Holder for two round switches at the end of a small gripper, clamped by one screw from outside. Datum: middle of the lower edge of the face on the body; Y up, Z outward.

- It sits in a recess 16.4 wide, 13 high and 4.1 deep, held by two M2 countersunk screws with 3.8 mm heads at (±5.5, 5.1), which must not stand proud.
- Switches: 4 mm in diameter, at (±2.75, 9.0). They slide in Z to set them.
- A loose wedge between and below them, 5 wide and 2 thick, reaches up to Y 8.1. An M2 screw draws it 0.6 outward. It must rise 0.35 as it goes, on a ramp at 30° to the screw that reaches Y 1.75 at its outer end. Its foot is 2 wide.
- That screw has a 3.5 mm pan head and rises with the wedge, from Y 2.7 to 3.1.

Indoor use; 1,000 a year.

The ramp has to be part of this piece, so a plain plate will not do. I mill it from 7075, from both faces, and anodise it black. It is 16.2 × 12.7 × 4 mm, with 0.1 mm of gap on each side.

The switches slide in 4.1 mm bores, which the wedge's pocket cuts into from the middle, so that the wedge can reach them. Chamfered mouths help the switches in.

The wedge's pocket opens toward the body, so the wedge is trapped once the holder is on. It is 5.2 mm wide and 2.6 mm deep, which is the wedge's 2 mm plus its 0.6 mm of travel. A vee cut across it forms the ramp with its lower flank. A tapered cutter makes it and leaves the vee's ends round.

The clamp screw's hole is 2.7 mm and its head's seat 4.5 mm, so the screw can rise with the wedge. The seat is only 0.5 mm deep and leaves 0.9 mm of metal under the head. The countersinks are 4.0 mm wide, which puts the fixing screws 0.1 mm below the face.

The part in build123d (millimetres):

```python
"""Sensor holder. Origin: middle of the lower edge of the face that lies on the head; +Z looks outward."""

from math import radians, tan
from build123d import *

thickness = 18
edge = 0.3              # chamfer at the mouths of the switches' bores
small_edge = 0.2
gap = 0.1               # beside a milled or turned piece
drill_angle = 140
block_h = 14.5
head_h = 13
side_wall = 0.8
recess_w = thickness - 2 * side_wall
corner_r = 1.05                     # inside corners left by a 2 mm cutter
end_screw_y, end_screw_z = 5.5, 19.6
end_hole_d, end_head_d = 2.2, 3.8
holder_t, holder_drop, holder_head_sunk = 4, 0.3, 0.1
sensor_d, sensor_y, sensor_z = 4.1, 2.75, 23.5
clamp_z, clamp_seat_d, clamp_seat_depth = 17.4, 4.5, 0.5
clamp_hole_d = 2.7
wedge_t = 2
wedge_travel = 0.6                                  # it meets the sensors half way
ramp_z, ramp_angle = 16.25, 30                      # the screw draws it up this ramp
pocket_w, pocket_top_z = 5.2, 23.5
pocket_depth = wedge_t + wedge_travel
holder_sink_d = end_head_d + 2 * holder_head_sunk
holder_w = recess_w - 2 * gap
end_screws = [(y, end_screw_z - block_h) for y in (-end_screw_y, end_screw_y)]
sensors = [(y, sensor_z - block_h) for y in (-sensor_y, sensor_y)]
ON_BASE = (Align.CENTER, Align.CENTER, Align.MIN)


def point_h(d):
    return d / 2 / tan(radians(drill_angle / 2))


def stepped_hole(*steps, mouth=0.0, pointed=False):
    """The room of a hole that runs down from z = 0: (diameter, depth) steps, a chamfered mouth, a drill point."""
    rim = steps[0][0] / 2
    points, level = [(0, 0), (rim + mouth, 0)], mouth
    for d, depth in steps:
        points += [(d / 2, -level), (d / 2, -depth)]
        level = depth
    points.append((0, -level - (point_h(steps[-1][0]) if pointed else 0)))
    with BuildPart(mode=Mode.PRIVATE) as hole:
        with BuildSketch(Plane.XZ):
            Polygon(*dict.fromkeys(points), align=None)
        revolve(axis=Axis.Z)
    return hole.part


def bore(hole, direction, *places):
    """Cuts that hole into the piece being built, at each place of a face that looks along direction."""
    for place in places:
        add(Plane(place, z_dir=direction) * hole, mode=Mode.SUBTRACT)


def holder_outline():
    with BuildSketch(mode=Mode.PRIVATE) as outline:
        Rectangle(holder_w, head_h - holder_drop, align=(Align.CENTER, Align.MIN))
    return outline.sketch


def wedge_pocket_outline():
    with BuildSketch(mode=Mode.PRIVATE) as outline:
        with Locations((0, ramp_z - block_h)):
            RectangleRounded(pocket_w, pocket_top_z - ramp_z, corner_r, align=(Align.CENTER, Align.MIN))
    return outline.sketch


ramp_y, ramp_run = ramp_z - block_h, pocket_depth * tan(radians(ramp_angle))
with BuildPart() as holder:
    extrude(holder_outline(), amount=holder_t)
    chamfer(holder.edges().group_by(Axis.Z)[-1], small_edge)
    bore(stepped_hole((sensor_d, holder_t), mouth=edge), (0, 0, 1), *[(x, y, holder_t) for x, y in sensors])
    sink = stepped_hole((end_hole_d, holder_t), mouth=(holder_sink_d - end_hole_d) / 2)
    bore(sink, (0, 0, 1), *[(x, y, holder_t) for x, y in end_screws])
    clamp_hole = stepped_hole((clamp_seat_d, clamp_seat_depth), (clamp_hole_d, holder_t))
    bore(clamp_hole, (0, 0, 1), (0, clamp_z - block_h, holder_t))
    # the wedge's pocket, and a vee across it whose lower flank is the ramp
    extrude(wedge_pocket_outline(), amount=pocket_depth, mode=Mode.SUBTRACT)
    with BuildSketch(Plane.YZ):
        Polygon((ramp_y - ramp_run, 0), (ramp_y + ramp_run, 0), (ramp_y, pocket_depth), align=None)
    extrude(amount=pocket_w / 2, both=True, mode=Mode.SUBTRACT)
    with Locations((0, ramp_y)):
        with PolarLocations(pocket_w / 2, 2):
            Cone(ramp_run, 0, pocket_depth, rotation=(0, 0, 90), align=ON_BASE, mode=Mode.SUBTRACT)

result = holder.part
```
